A busway plug loses about 70 W, and part of that heat leaves through vents in one side of its steel box. Design the hood over them. It must let the air out, yet no straight wire may pass through a vent, and nothing may drop in from the cover side, where people work.

Take the centre of the middle vent as datum. There are three vents, each 110 long and 5 wide, 14 apart, in a flat wall of 1.5 mm sheet. They run along the box. The shut cover's lip begins 38 from the datum toward the front of the box. A screw head of 9.5 mm diameter sits 100 along the box and 31.5 toward the front. The hood carries no working load, only knocks in handling, in dry indoor air. Quantity: 1,200 a year.

Air has to get out where a wire can't get in, so the hood is closed on the cover side and open toward the back of the box. It is laser cut and bent from 1.5 mm DC01 steel, spot welded on and powder coated with the box.

It stands 20 mm out and is 146 mm wide between its flanges. The opening is 143 x 18.5 = 2,650 mm², against 3 x 110 x 5 = 1,650 mm² of vents, so the hood doesn't throttle them.

It is 120 mm high and runs 73.5 mm past the last vent. A straight wire from the opening then rises at most 18.5 in 73.5. To cross the 1.5 mm wall it would need a slot 1.5 x 73.5 / 18.5 = 6 mm wide, and the vents are 5.

The closed end stays 8 mm short of the cover's lip. It stops 0.5 mm off the wall, so the two 15 mm side flanges seat flat for welding.

The closed end covers the sides' edges, because its corners must keep a wire out too. A plain end, 140 mm wide between sides 143 mm apart that stop 1.5 mm short of it, would leave a 2.1 mm slit at each corner: a straight 1 mm wire could pass through it and on through the nearest vent. So the end widens to 146 mm past its bend, and the sides run up to within 0.2 mm of it. The 3 mm hole left at each corner where the bends meet is welded shut before coating.

The part in build123d (millimetres):

```python
"""Side hood.

The origin is on the wall's outer face, 30 toward the front from the centre of the middle vent.
-X points out from the wall, +Y along the box toward the screw head, +Z toward the front.
"""

from math import radians, tan
from build123d import *

SHEET = 1.5
HOOD_L = 146
HOOD_H = 120
HOOD_OUT = 20


def bent(plane, points, t, start, end, r=None):
    """A strip bent along a centre line in a plane, from start to end across it; inside radius r, or t."""
    path = [Vector(p) for p in points]
    ways = [(b - a).normalized() for a, b in zip(path, path[1:])]
    with BuildPart() as strip:
        with BuildSketch(plane.offset(start)):
            for side in (Side.LEFT, Side.RIGHT):
                with BuildLine():
                    at = path[0]
                    for corner, before, after in zip(path[1:], ways, ways[1:]):
                        setback = ((r or t) + t / 2) * tan(radians(before.get_angle(after)) / 2)
                        Line(at, corner - before * setback)
                        at = corner + after * setback
                        TangentArc(corner - before * setback, at, tangent=before)
                    Line(at, path[-1])
                    offset(amount=t / 2, side=side)
                make_face()
        extrude(amount=end - start, dir=plane.z_dir)
    return strip.part


m, y = SHEET / 2, (HOOD_L - SHEET) / 2
face, flat = m - HOOD_OUT, HOOD_L / 2 - 2 * SHEET
with BuildPart() as hood:
    add(bent(Plane.XY, [(-m, -y - 16), (-m, -y), (face, -y), (face, y), (-m, y), (-m, y + 16)], SHEET, -HOOD_H, -SHEET - 0.2))
    with Locations((-HOOD_OUT, 0, 0)):
        Box(4 * SHEET, 2 * HOOD_L, 4 * SHEET, mode=Mode.SUBTRACT)  # room for the closed end's bend
    add(bent(Plane.XZ, [(face, -HOOD_H), (face, -m), (-0.5, -m)], SHEET, -flat, flat))
    with Locations((-0.5, 0, 0)):
        Box(HOOD_OUT - 2 * SHEET - 0.5, HOOD_L, SHEET, align=(Align.MAX, Align.CENTER, Align.MAX))  # covers the sides' edges
    with Locations((2.5 - HOOD_OUT, 0, -2.5)), GridLocations(0, HOOD_L - 5, 1, 2):
        Box(2.4, 2.4, 2.4)  # welds that fill the holes where the bends meet

result = hood.part
```
